One end of a door closer's shaft is always unused. This cap hides it and comes off by hand when the closer is changed to a door of the other hand.
- Distances are from the shaft's end face, towards the body.
- The shaft's end is an 8.9 mm square with corners turned to 11.2 mm diameter. A groove in those corners, 10.4 mm in diameter, runs from 3 to 4.6 mm.
- The body's face is at 5.5 mm. It has a round recess of 25 mm, with a fixed steel flange at 6.5 mm.
- The cap turns with the shaft and must not rub on the body.
- No gap should show from the side. It may stand at most 8 mm out from the body's face.
- White, indoors and outdoors, −30 to +50 °C.
- 100,000 a year.

Fingers that must spring over the shaft's corners suggest polypropylene, moulded in white. Plain grades turn brittle near 0 °C and chalk in the sun, so it must be an impact copolymer rated to −30 °C, with a UV stabiliser. The cap is a dome 23.6 mm across and 7.2 mm high with a 1.2 mm wall. Its rim dips 0.5 mm into the recess, so no gap shows, and keeps 0.7 mm from the side and 0.5 mm from the flange. It stands 6.7 mm out.

Inside, a collar of 11.3 mm bore and 0.8 mm wall is slit into six fingers. Each has a bead 0.35 mm high, which spreads the finger by 0.3 mm as it passes the shaft's corners and then drops into the groove. Both flanks of the bead slope at 25 degrees, so a pull releases it as a push seats it.

The beads are undercut in the mould. The steel round the collar therefore draws back first, and the fingers can then spring off the core.

The part in OpenSCAD (millimetres):

```openscad
// Cap. z = 0 is its rim and z points away from the body; the shaft's end face is at z = 6.

$fn = 96;

SQUARE_D = 11.2;
CAP_GROOVE_AT = 3;
CAP_GROOVE_W = 1.6;
CAP_D = 23.6;
CAP_TOP_D = 12.5;
CAP_H = 7.2;
CAP_CROWN = 9;
CAP_DIMPLE = 4;
CAP_WALL = 1.2;
// a slit collar snaps into the shaft's groove
COLLAR_D = SQUARE_D + 0.1;
COLLAR_T = 0.8;
FINGERS = 6;
SLIT = 1;
// both flanks slope, so that the cap pulls off by hand
BEAD = 0.35;
BEAD_SLOPE = 25;

r = CAP_D / 2;
top = CAP_TOP_D / 2;
under = CAP_H - CAP_WALL;
bore = COLLAR_D / 2;
bead = under - CAP_GROOVE_AT;
slope = BEAD / tan(BEAD_SLOPE);
tip = bead - CAP_GROOVE_W - 0.1;
eps = 0.01;

// points of the minor arc from a to b; it bulges to the left for a positive radius, to the right for a negative one
function arc(a, b, radius, steps = 24) =
    let (
        d = b - a,
        len = norm(d),
        left = [-d[1], d[0]] / len,
        c = (a + b) / 2 - sign(radius) * sqrt(radius * radius - len * len / 4) * left,
        from = atan2(a[1] - c[1], a[0] - c[0]),
        to = atan2(b[1] - c[1], b[0] - c[0])
    )
    [
        for (i = [0 : steps])
            let (t = from + (to - from) * i / steps)
            i == 0 ? a : i == steps ? b : c + abs(radius) * [cos(t), sin(t)]
    ];

module collar() {
    rotate_extrude()
        polygon([
            [bore - 0.03, under + 0.2],
            [bore, bead],
            [bore - BEAD, bead - slope],
            [bore - BEAD, tip + slope],
            [bore, tip],
            [bore + COLLAR_T - 0.1, tip],
            [bore + COLLAR_T, under + 0.2]
        ]);
}

module slits(taper = 1) {
    length = 4 * COLLAR_T;
    height = under - tip + 0.3 + eps;
    narrowing = 2 * height * tan(taper);
    for (i = [0 : FINGERS - 1])
        rotate(i * 360 / FINGERS)
            translate([bore, 0, tip - eps])
                linear_extrude(height, scale = [1 - narrowing / length, 1 - narrowing / SLIT])
                    square([length, SLIT], center = true);
}

module dome() {
    rotate_extrude()
        polygon(concat(
            [
                [0, under],
                [0, CAP_H - 0.4],
                [CAP_DIMPLE / 2 - 0.5, CAP_H - 0.4],
                [CAP_DIMPLE / 2, CAP_H]
            ],
            arc([top, CAP_H], [r, 0], CAP_CROWN),
            arc([r - CAP_WALL, 0], [top, under], CAP_WALL - CAP_CROWN)
        ));
}

union() {
    dome();
    difference() {
        collar();
        slits();
    }
}
```
